A plastic oil tank stands on a steel slab in an electric truck and must be held down without being dented.
- Tank: 420 mm long and 340 mm high, with edges rounded to 30 mm. Full, it weighs about 30 kg.
- Between the tank and whatever holds it goes oil-proof foam tape, 30 mm wide and 10 mm thick, which should be squeezed by about a third.
- The slab has two M8 threads, level with the tank's underside, 476 mm apart and centred on its length.
- On the tank's top a filter flange comes within 21 mm of the line between these threads.
- The tank has to come off for cleaning.
- Oil mist, indoor air; 200 a year.

One strip over the whole tank, screwed down at both ends, comes off with two screws. It is DC01 sheet, 2 mm thick, because that folds easily, and it is zinc-plated against damp.

Its inside stands 7 mm off the tank's ends and top, so the 10 mm foam is squeezed by 30%. The upper bends have an inside radius of 37 mm, which is the tank's 30 plus the same 7, so the foam is pressed evenly round the edge. The width of 30 mm matches the tape and leaves 6 mm to the filter's flange.

Each foot reaches 32 mm outward and has a 9 mm hole for its M8 screw. The feet are folded first. If the tank's whole weight pulled on one leg, 300 N on 60 mm² would be only 5 MPa, but the foot bends as well. From the middle of the leg's sheet to the edge of the screw's 13 mm head is 13.5 mm, and 300 N × 13.5 mm on 30 × 2²/6 = 20 mm³ is about 200 MPa. DC01 may yield from 140 MPa, so one foot alone could bend. The threads are centred on the tank, so both legs share the pull: a jolt that lifts the tank with a force equal to its weight puts 150 N on each foot, about 100 MPa, and the feet hold.

The model, in CadQuery:

```python
"""Tank strap. Lies over the tank's length, with a foot at each end."""

import cadquery as cq

CLEARANCE = {3: 3.4, 4: 4.5, 5: 5.5, 6: 6.6, 8: 9, 10: 11, 12: 13.5, 16: 17.5, 20: 22}
TANK_SIZE = (420, 200, 340)
TANK_R = 30
STRAP_W = 30
STRAP_T = 2
STRAP_FOOT = 32
LINER_GAP = 7
STRAP_PITCH = TANK_SIZE[0] + 2 * (LINER_GAP + STRAP_FOOT) - 22


x, top, r, t = TANK_SIZE[0] / 2 + LINER_GAP, TANK_SIZE[2] + LINER_GAP, TANK_R + LINER_GAP, STRAP_T
half = (
    cq.Workplane("XZ")
    .moveTo(0, top + t)
    .lineTo(x - r, top + t)
    .tangentArcPoint((x + t, top - r), relative=False)
    .lineTo(x + t, 2 * t)
    .tangentArcPoint((x + 2 * t, t), relative=False)
    .lineTo(x + STRAP_FOOT, t)
    .lineTo(x + STRAP_FOOT, 0)
    .lineTo(x + 2 * t, 0)
    .tangentArcPoint((x, 2 * t), relative=False)
    .lineTo(x, top - r)
    .tangentArcPoint((x - r, top), relative=False)
    .lineTo(0, top)
    .close()
    .extrude(STRAP_W / 2, both=True)
)
holes = cq.Workplane("XY").rarray(STRAP_PITCH, 1, 2, 1).circle(CLEARANCE[8] / 2).extrude(t)
strap = half.mirror("YZ", union=True).cut(holes)

result = strap
```
